The lab's vacuum hose is pushed onto this part, at the side of a benchtop aspirator's stand. Labs have hoses of 6 or 10 mm bore, and both must fit without an adapter.

It screws into a G1/4 socket, 12 mm deep, whose mouth is the datum. The seal is at the socket's floor: a flat rim of 8 mm diameter with a 5.6 mm bore, and round it an O-ring 8 x 1.5 in a groove 1.2 mm deep. The stand's edge is 34 mm out from the datum, and the nozzle's tip must reach past it.

Pushing a hose on takes up to 50 N, and a user may push askew, at worst straight across the tip. The line may pull to full vacuum. The clear bore must be at least 4 mm. Expect room temperature and ethanol wipes. Plan for 3,000 a year.

Two hose sizes call for a stepped barb. The outer step has crests of 7.4 mm, which stretch a 6 mm hose by 23%. The inner step has crests of 11 mm, which stretch a 10 mm hose by 10%; that hose slips over the small step first. Each step has three crests. The tip is 38 mm from the socket's mouth, 4 mm past the stand's edge.

The thread is 12 mm long, so its flat end lands on the socket's rim and squeezes the O-ring. With the seal there, no flange is needed. The mould simply splits along the axis, thread included, with one core pin. The bore narrows from 5.6 mm to 4.2 mm at the tip.

The slim step must bear a crooked push. Its root is 6.4 mm across with a 4.5 mm bore, so 50 N across the tip gives 50 × 15/19.4 = 39 MPa, well within injection-moulded PPS-GF40. Two flats, 10 mm apart, take a spanner.

CAD program (build123d, mm):

```python
"""Supply nozzle."""

from build123d import *

CUT, UP = Mode.SUBTRACT, (Align.CENTER, Align.CENTER, Align.MIN)
G14 = (13.16, 1.337)
G14_R = G14[0] / 2
G14_L = 12
RIM_BORE = 5.6
FLANGE_D, FLANGE_H, NOZZLE_STEP, NOZZLE_L = 19, 1.5, 23, 38
BARB_6 = 7.4
BARB_10 = 11


def turned(*points, mode=Mode.ADD):
    """Revolves the outline (radius, height) about Z; a third number rounds that corner."""
    with BuildSketch(Plane.XZ) as outline:
        Polygon(*[p[:2] for p in points], align=None)
        for p in points:
            if len(p) > 2:
                fillet(outline.vertices().sort_by_distance((p[0], p[1], 0))[0], p[2])
    return revolve(outline.sketch, Axis.Z, mode=mode)


def barbs(crest, z0, z1, count, depth=0.5):
    step = (z1 - z0) / count
    return [p for i in range(count) for p in ((crest / 2 - depth, z0 + i * step), (crest / 2, z0 + i * step))] + [(crest / 2 - depth, z1)]


def make_ring(d, bore, height):
    with BuildPart() as ring:
        Cylinder(d / 2, height, align=UP)
        Cylinder(bore / 2, height, align=UP, mode=CUT)
    return ring.part


flange = False

with BuildPart() as nozzle:                             # stepped barb DN 6/10 on G1/4
    turned((RIM_BORE / 2, -G14_L), (G14_R, -G14_L), (G14_R, 0), (5.75, 0), (5.75, 8), (4.9, 8), *barbs(BARB_10, 9, NOZZLE_STEP - 1, 3),
           (3.2, NOZZLE_STEP), *barbs(BARB_6, NOZZLE_STEP + 2, NOZZLE_L, 3), (2.1, NOZZLE_L), (2.25, NOZZLE_STEP - 1), (2.5, NOZZLE_STEP - 4))
    with Locations((0, -7, FLANGE_H), (0, 7, FLANGE_H)):  # spanner flats, 10
        Box(12, 4, 6.5, align=UP, mode=CUT)
    if flange:
        add(make_ring(FLANGE_D, 10, FLANGE_H))

result = nozzle.part
```
